Inside a prosthetic knee, a spring strut holds the motor against its own torque. Two stacks of disc springs work in a steel sleeve, and a rod leaves through one end. This piece closes that end. Distances run outward from the face on which the outer stack rests.

- Sleeve: 26 mm outside, threaded M24 × 0.75, ending at 5.5 mm.
- Discs: 23 mm outside, 12.2 mm bore. The face must come to rest at its set place, as it fixes their preload.
- Rod: steel, 7.94 mm, sliding 1.7 mm each way, greased. It must be guided.
- Stop: an 11.6 mm hub on the rod strikes the face at full stroke.
- Force on the face at that point: 3.7 kN.
- Room: 9 mm outward, short of the rod's flats at full inward stroke.
- It must come apart for service. 200 a year.

One piece has to be plug, spring seat and rod guide. Turned in phosphor bronze, it runs on the steel rod without a separate bush. The bore is 8 mm, which leaves 0.06 mm of play, and guides over 6.4 mm between its chamfers.

A 1.5 mm flange of the sleeve's own diameter lands on the sleeve's end. The disc preload therefore comes from turned lengths and not from the fitter's feel. Behind the flange the thread is relieved to 22.8 mm, so that the flange seats fully.

That leaves 4 mm of thread, 3.5 after the chamfer. With half of its cylinder counted as metal, 3,700 N gives about 28 MPa of shear. The inner face is flat out to 23 mm, for the discs. Two 2.5 mm holes, 17 mm apart, take a pin spanner.

CAD program (FreeCAD, mm):

```python
"""Link gland, along z from the pin at the far end of the strut. The face for the discs lies at z = 68, and outward is +z."""

import math
import FreeCAD as App
import Part
from FreeCAD import Vector

LEAD_IN = 0.3
SLEEVE_D = 26
SLEEVE_FLOOR = 12
STACK_FITTED = 26.5
PISTON_T = 3
PISTON_AT = SLEEVE_FLOOR + STACK_FITTED
GLAND_AT = PISTON_AT + PISTON_T + STACK_FITTED
GLAND_THREAD = 24
GLAND_L = 5.5
GLAND_FLANGE = 1.5
GLAND_HOLES = [(-8.5, 0), (8.5, 0)]
ROD_D = 8
Z = Vector(0, 0, 1)


def chamfered(profile):
    """A closed profile whose corners (r, z, size) are broken at 45 degrees."""
    points = []
    for k, p in enumerate(profile):
        for q in (profile[k - 1], profile[(k + 1) % len(profile)]) if len(p) == 3 else ():
            share = p[2] / math.dist(p[:2], q[:2])
            points.append((p[0] + (q[0] - p[0]) * share, p[1] + (q[1] - p[1]) * share))
        points += [p] if len(p) == 2 else []
    return points


def turned(profile):
    """Revolves a profile of (r, z) or (r, z, chamfer) about z."""
    points = [Vector(r, 0, z) for r, z in chamfered(profile)]
    face = Part.Face(Part.makePolygon(points + points[:1]))
    return face.revolve(Vector(0, 0, 0), Z, 360)


SLEEVE_END = GLAND_AT + GLAND_L
GLAND_OUTSIDE = [(GLAND_THREAD / 2, GLAND_AT, 0.5), (GLAND_THREAD / 2, SLEEVE_END - 1.5), (GLAND_THREAD / 2 - 0.6, SLEEVE_END - 1.5), (GLAND_THREAD / 2 - 0.6, SLEEVE_END),
                 (SLEEVE_D / 2, SLEEVE_END), (SLEEVE_D / 2, SLEEVE_END + GLAND_FLANGE, LEAD_IN)]
GLAND_INSIDE = [(ROD_D / 2, GLAND_AT, LEAD_IN), (ROD_D / 2, SLEEVE_END + GLAND_FLANGE, LEAD_IN)]

gland = turned(GLAND_OUTSIDE + GLAND_INSIDE[::-1])
for x, y in GLAND_HOLES:
    gland = gland.cut(Part.makeCylinder(2.5 / 2, GLAND_L + GLAND_FLANGE, Vector(x, y, GLAND_AT), Z))  # for a pin spanner

result = gland
Part.show(result)
```
